- Closes the bore of a compressor's minimum pressure valve, stops its piston and holds the spring, whose force is set from outside.
- Datum: the aluminium housing's face. Inward from it, the mouth narrows from 39.6 to 37.8 mm over 2.5 mm and stays so to 6.5. An M36 × 1.5 thread follows to 17. An O-ring 33 × 3 seals in the 37.8 bore.
- Piston: 31.9 mm across, with a 23 mm recess; it must stop 14.5 inside the face.
- Spring: 22 mm outside. It ends 4 outside the face, on a plate 22 across and 3 thick.
- An M6 × 16 set screw with a locknut pushes the plate inward.
- The spring's room must be open to the atmosphere.
- Load: 925 N outward, from 11.5 bar on the 32 mm piston. Up to 115 °C.
- Quantity: 800 a year.

One turned piece can be plug, stop and spring housing. I use C360 brass, and mill the hexagon and drill the vent afterwards.

The cap reaches 14.5 mm in, where its end stops the piston. About 5 mm of full thread carry the 925 N: 925 / (π × 36 × 2.5) = 3.3 MPa in shear.

The O-ring sits in a 33 mm neck between thread and head. A 37.5 mm collar outside it holds the ring beyond the tapered mouth, where the gap is 2.4 mm and the cord is squeezed by 20%.

A 23.5 mm bore takes spring and plate, and ends 9 mm outside the face. That leaves 2 mm behind the plate, so the 2 mm vent, 9 mm off the axis, stays open. The 6 mm crown gives the set screw a full diameter of thread.

The hexagon is 50 across flats and 15 high. It covers the 39.6 mm mouth and rests on 5 mm of the housing's face even at its flats.

The part in build123d (millimetres):

```python
"""Valve cap. Stops the minimum pressure piston; the screw in its crown sets the spring."""

import math
from build123d import *

RIGHT = (1, 0, 0)
FRONT = (0, 1, 0)
REAR = (0, -1, 0)
UP = (0, 0, 1)
CUT = Mode.SUBTRACT
CENTRE = (0, 0)


def seat(point, out=UP, toward=None):
    """A place whose z points along out and whose x points toward."""
    return Plane(origin=point, z_dir=out, x_dir=toward).location


M6 = (6, 1)
M12F, M16F, M22F, M25F, M30F, M35F, M36F, M39F, M40F, M50F = [(d, 1.5) for d in (12, 16, 22, 25, 30, 35, 36, 39, 40, 50)]
MOTOR_X, MOTOR_Y, MOTOR_Z = -158, -170, 358
SHAFT_L = 110
GEAR_X = -SHAFT_L
WHEEL_HUB = 46
INTAKE_AT, INTAKE_PAD_Z = (-177, -25), 162
CYLINDER_Z = 112
INTAKE_H = 152
PISTON_Z = CYLINDER_Z + 28
PISTON_SEAL_Z = -2
SOLENOID_Y = -50
PILOT_HOLES = [(-10, CYLINDER_Z + 3), (-10, PISTON_Z + 4.5), (-10, 69)]  # control air to shut and to open, scavenged oil
PILOT_SEAL, PILOT_RECESS = (5, 1.5), (8.1, 1.15)  # an O-ring round each of these ways, and its recess in the valve's foot
VESSEL_X = -20
VESSEL_Y = 235
SHELL_Z1 = 697
HEAD_H = 62
NECK_H = 26
NECK_Z = SHELL_Z1 + HEAD_H + NECK_H
VALVE_Z = 50
VALVE_SEAT_Y = -140
VALVE_END_Y = -205
SHUTTER_T = 5
CAP_REACH = 14.5
RING_LEAD = 2.5
VALVE_CAP_HEAD = (50, 15)
CAP_CROWN = 6
CAP_VENT_AT = (0, 9)
THERMOSTAT_Z = 21
THERMOSTAT_Y1 = 145
DRIVE = Pos(MOTOR_X, MOTOR_Y, MOTOR_Z)
INTAKE = DRIVE * Pos(*INTAKE_AT, INTAKE_PAD_Z)
VESSEL = Pos(VESSEL_X, VESSEL_Y, 0)
MANIFOLD = VESSEL * Pos(0, 0, NECK_Z)


def on_shaft(x, centre=CENTRE, turn=0):
    """On an axis of the drive, with z along +x."""
    return DRIVE * seat((x, *centre), RIGHT, FRONT) * Rot(0, 0, turn)


def in_valve(y):
    """On the axis of the minimum pressure valve, with z toward its cap."""
    return MANIFOLD * seat((0, y, VALVE_Z), REAR, UP)


VALVE_CAP, THERMOSTAT_CAP = in_valve(VALVE_END_Y), MANIFOLD * seat((0, THERMOSTAT_Y1, THERMOSTAT_Z), FRONT, RIGHT)
GROOVE_W = 4
GROOVE_H = 2.4
SLEEVE_RING_Z, PISTON_RING_Z = 52, 30
CAP_NECK = RING_LEAD + GROOVE_W  # from a cap's head to its thread
O_RINGS = {
    "Neck O-ring": (77, 3, MANIFOLD * Pos(0, 0, -GROOVE_H / 2)),
    "Intake flange O-ring": (85, 3, INTAKE * Pos(0, 0, GROOVE_H / 2)),
    "Intake piston O-ring": (44.5, 3, INTAKE * Pos(0, 0, PISTON_Z + PISTON_SEAL_Z)),
    "Intake cap O-ring": (56, 3, INTAKE * Pos(0, 0, INTAKE_H - GROOVE_H / 2)),
    "Valve piston O-ring": (26.5, 3, in_valve(VALVE_SEAT_Y - SHUTTER_T - PISTON_RING_Z)),
    "Valve cap O-ring": (33, 3, VALVE_CAP * Pos(0, 0, GROOVE_W / 2 - CAP_NECK)),
    "Thermostat cap O-ring": (27, 3, THERMOSTAT_CAP * Pos(0, 0, GROOVE_W / 2 - CAP_NECK)),
    "Sleeve O-ring": (41.5, 2, on_shaft(GEAR_X + WHEEL_HUB + SLEEVE_RING_Z)),
    "Solenoid O-ring": (*PILOT_SEAL, *[INTAKE * seat((x, SOLENOID_Y - PILOT_RECESS[1] / 2, z), REAR) for x, z in PILOT_HOLES]),
}


def across(axis, at=0):
    """The sketch plane at that height, and the way in which heights rise."""
    if isinstance(axis, Plane):
        return axis.offset(at), axis.z_dir
    plane, way = {"x": (Plane.YZ, RIGHT), "y": (Plane.XZ, FRONT), "z": (Plane.XY, UP)}[axis]
    return Plane(origin=Vector(way) * at, x_dir=plane.x_dir, z_dir=plane.z_dir), Vector(way)


def rounded_path(points, radii, close=False):
    """Straight lines through the points, with a tangent arc at each corner that has a radius. A negative one is a chamfer."""
    points, stations = [Vector(p) for p in points], []
    for k, (corner, radius) in enumerate(zip(points, radii)):
        if not radius or not close and k in (0, len(points) - 1):
            stations.append((corner,))
            continue
        back, on = (points[k - 1] - corner).normalized(), (points[(k + 1) % len(points)] - corner).normalized()
        if radius < 0:
            stations += [(corner - back * radius,), (corner - on * radius,)]
            continue
        half = math.radians(back.get_angle(on)) / 2
        crown = corner + (back + on).normalized() * (radius / math.sin(half) - radius)
        stations.append((corner + back * (radius / math.tan(half)), crown, corner + on * (radius / math.tan(half))))
    edges = []
    for k, here in enumerate(stations):
        if len(here) == 3:
            edges.append(Edge.make_three_point_arc(*here))
        there = stations[(k + 1) % len(stations)]
        if (close or k + 1 < len(stations)) and (there[0] - here[-1]).length > 1e-6:
            edges.append(Edge.make_line(here[-1], there[0]))
    return Wire(edges)


def outline_face(outline):
    """A face from corners (u, v) or (u, v, radius)."""
    return Face(rounded_path([p[:2] for p in outline], [p[2] if len(p) > 2 else 0 for p in outline], close=True))


def rod(axis, centres, d, start, end, mode=Mode.ADD):
    """A cylinder at one centre, or at each of a list."""
    plane, way = across(axis, start)
    with BuildSketch(plane) as section:
        with Locations(*(centres if isinstance(centres[0], (tuple, list)) else [centres])):
            Circle(d / 2)
    extrude(section.sketch, amount=end - start, dir=way, mode=mode)


def bore(axis, centres, d, start, end):
    rod(axis, centres, d, start, end, CUT)


def hexagon(flats, start, end, mode=Mode.ADD):
    with BuildSketch(Plane.XY.offset(start)) as section:
        RegularPolygon(flats / 2, 6, major_radius=False)
    extrude(section.sketch, amount=end - start, mode=mode)


def turned(profile, axis="z", centre=CENTRE, mode=Mode.ADD):
    """A profile of (radius, height) or (radius, height, fillet), revolved."""
    plane, way = across(axis)
    origin = plane.from_local_coords(centre)
    half = Plane(origin=origin, x_dir=plane.x_dir, z_dir=plane.x_dir.cross(way))
    revolve(half * outline_face(profile), Axis(origin, way), mode=mode)


def threaded_end(thread, shoulder, tip, neck=None):
    """The corners of a male thread, from the relief at its shoulder to its chamfered tip. neck: the relief's diameter and width."""
    radius, way = thread[0] / 2, math.copysign(1, tip - shoulder)
    d, width = neck or (thread[0] - round(1.5 * thread[1], 1), math.ceil(1.3 * thread[1]))
    relief, rise = shoulder + way * width, way * (radius - d / 2)
    return [(d / 2, shoulder), (d / 2, relief), (radius, relief + rise), (radius, tip - rise), (d / 2, tip)]


def sealing_d(seal):
    return O_RINGS[seal][0] + 2 * GROOVE_H


def screw_cap(head, thread, seal):
    """A hexagon plug with its O-ring in the thread's relief; a collar carries the ring past the bore's lead-in."""
    flats, high = head
    corner, collar = round(0.57 * flats, 1), sealing_d(seal) / 2 - 0.15
    turned([(0, -CAP_REACH), *threaded_end(thread, -RING_LEAD, -CAP_REACH, (O_RINGS[seal][0], GROOVE_W))[::-1], (collar, -RING_LEAD), (collar, 0),
            (corner, 0), (corner, high - 2), (flats / 2 - 0.5, high), (0, high)])
    hexagon(flats, -CAP_REACH, high, Mode.INTERSECT)


with BuildPart() as cap:
    screw_cap(VALVE_CAP_HEAD, M36F, "Valve cap O-ring")
    bore("z", CENTRE, 23.5, -CAP_REACH, VALVE_CAP_HEAD[1] - CAP_CROWN)
    bore("z", CENTRE, M6[0], 0, VALVE_CAP_HEAD[1])
    bore("z", CAP_VENT_AT, 2, 0, VALVE_CAP_HEAD[1])

result = cap.part
```
